Robot joints here are driven by cords on pulleys. One cord of each pair has to be drawn tight inside its pulley, and this small slider does it.

Datum: the middle of the window in which it slides, on the cord's line.
- Window: 38 mm long, 9.8 mm wide, corners of 3.5 mm radius, in a rim 11 mm thick with the cord at its mid-thickness.
- From one end comes the cord, 3 mm thick, with a spliced eye over a 5 x 10 mm steel pin. The pin lies across the rim.
- From the other end comes an M4 x 20 cap screw on the same line. Its head bears 22 mm from the middle.

The slider must move 8 mm under the screw, and must not turn with it. The cord pulls with up to 3 kN. Dry, indoors, and reached only when the joint is opened for service. We need 300 a year.

Three kilonewtons have to pass from an eye to an M4 screw within a 9.8 mm window. I make the slider a clevis, 24 mm long, from 9.525 mm square bar of stainless 303. Bar of that size fits the window as it comes, and its flats keep it from turning. So the work is a saw cut, one slot, a thread and a reamed hole.

The slot is 4.2 mm wide for the eye and 10.5 mm deep: 5 mm from the end to the pin, half the pin, and one cord. Left round, the cord would make the eye 5 + 2 x 3 = 11 mm across at the pin, too wide for the 9.8 mm window. So the eye must be pressed flat, to 2.2 mm, before the slider goes in. The cord then spreads to about 3² / 2.2 = 4.1 mm, which the slot takes, and the eye is 9.4 mm across, within the slider's flats. The pin is pressed into a 4.98 mm hole. Beside it the two cheeks keep 2 x 2.66 x 4.55 = 24 mm², which gives 124 MPa at 3 kN.

The remaining 13.5 mm are threaded right through. At mid-travel the screw engages 10 mm. It can draw the slider 3.5 mm before its tip comes through into the slot, still 0.8 mm short of the flat eye, and let it out 4.5 mm with 5.5 mm still engaged.

CAD program (CadQuery, mm):

```python
"""Large tensioner. A clevis: a pin is pressed through it and the cord's eye. A screw draws it along the window, 8 mm in the large size and 3.5 in the small."""

import cadquery as cq

cord = 3
long, wide, slot = 24, 9.525, 4.2  # tensioner: length, square, slot
pin, edge = 5, 5  # its pin: diameter, from the end
jack = 4  # its screw: thread

deep = edge + pin / 2 + cord
slider = (
    cq.Workplane("XY")
    .box(long, wide, wide)
    .cut(cq.Workplane("XY", origin=(-long / 2, 0, 0)).box(deep, wide, slot, centered=(False, True, True)))
    .faces(">X").workplane(origin=(0, 0, 0))
    .hole(jack, long - deep)
    .faces(">Z").workplane(origin=(edge - long / 2, 0, 0))
    .hole(pin - 0.02)
)

result = slider
```
